- Holds a rear castor of a warehouse robot, and steadies a guide post of its lifting deck. Datum: the castor's swivel axis; x to the rear, y outward.
- Castor: top plate 100 x 85, holes for M8 at 80 x 60. It pushes up with up to 3.7 kN, when the other rear castor hangs over a dip.
- Upright steel plates to join: a rib with its face at y −94; a cross rib at x −96 to −92, which ends under the shelf; a bulkhead with its face at x 100, reaching to y 25.
- Guide post: 30 mm diameter, at (−130, −58). Braking and an off-centre load push it sideways with 300 N and tilt it with up to 255 N m.
- Electrical units stand on top, on M4 screws at x −58 and 12, y −80 and 24.
- The drive unit needs the room beyond x −156.
- One is needed on each side of the robot, so 300 a year.

The castor's load has to reach three uprights, so this is a flat plate welded to all three. Taken as a beam over the 192 mm between cross rib and bulkhead, 3.7 kN gives 178 N m. The plate is 146 wide and 8 thick: about 114 MPa, easy for S355.

8 mm also gives the castor's M8 screws enough thread in the plate itself, so no nuts have to be reached from above.

A tongue runs forward to x −152 and surrounds the guide post. Its 30 mm hole is reamed after welding, in line with the post's foot in the floor, because the weld shrinkage would tilt a finished hole.

All holes go straight through, so the same laser-cut plate serves the other side turned over.

The model, in CadQuery:

```python
"""Castor shelf. Welded to rib and bulkhead on its edges, and to the cross rib under it.

Drawn in the robot's plan: the castor's swivel axis is at x 340, y 200. The underside lies on z = 0.
"""

import cadquery as cq

RIB_Y = 102
RIB_T = 4
RIB_END = 440
RIB_OUT = RIB_Y + RIB_T
WELL_X = (-185, 188)
CROSS_X = (-112, 244)
CASTOR_X = 340
CASTOR_Y = 200
CASTOR_HOLES = [(x, y) for x in (-40, 40) for y in (-30, 30)]  # standard 80 x 60 castor plate
SHELF_T, SHELF_Y, POST_SHELF_Y, WING_Y = 8, 252, 168, 225
POST_X = (-150, 210)
POST_Y = 142
POST_D = 30
POSTS = [(x, s * POST_Y) for x in POST_X for s in (-1, 1)]
EAR = 9
CONVERTER = (86, 62, 34)
CONVERTERS_AT = [(282, -172), (352, -172)]


def plate(points, thickness):
    """A polygonal plate; a third number rounds that corner."""
    body = cq.Workplane("XY").polyline([p[:2] for p in points]).close().extrude(thickness)
    for p in points:
        if len(p) > 2:
            corner = cq.selectors.NearestToPointSelector((p[0], p[1], thickness / 2))
            body = body.edges("|Z").edges(corner).fillet(p[2])
    return body


def moved(points, x, y):
    return [(x + p[0], y + p[1]) for p in points]


def ears(size, at=(0, 0), across=False):
    """Where the two screws of an electrical unit go."""
    reach = size[0] / 2 + EAR
    return moved([(0, -reach), (0, reach)] if across else [(-reach, 0), (reach, 0)], *at)


shelf = plate(
    [
        (WELL_X[1], RIB_OUT),
        (RIB_END, RIB_OUT),
        (RIB_END, WING_Y - 6),
        (400, SHELF_Y, 20),
        (CROSS_X[1] - 6, SHELF_Y, 5),
        (CROSS_X[1] - 6, POST_SHELF_Y, 8),
        (WELL_X[1], POST_SHELF_Y, 8),
    ],
    SHELF_T,
)
shelf = (
    shelf.faces(">Z")
    .workplane(origin=(0, 0, SHELF_T))
    .pushPoints(moved(CASTOR_HOLES, CASTOR_X, CASTOR_Y))
    .hole(8)
    .pushPoints(POSTS[3:])
    .hole(POST_D)
    .pushPoints([(x, -y) for at in CONVERTERS_AT for x, y in ears(CONVERTER, at, True)])
    .hole(4)
)

result = shelf
```
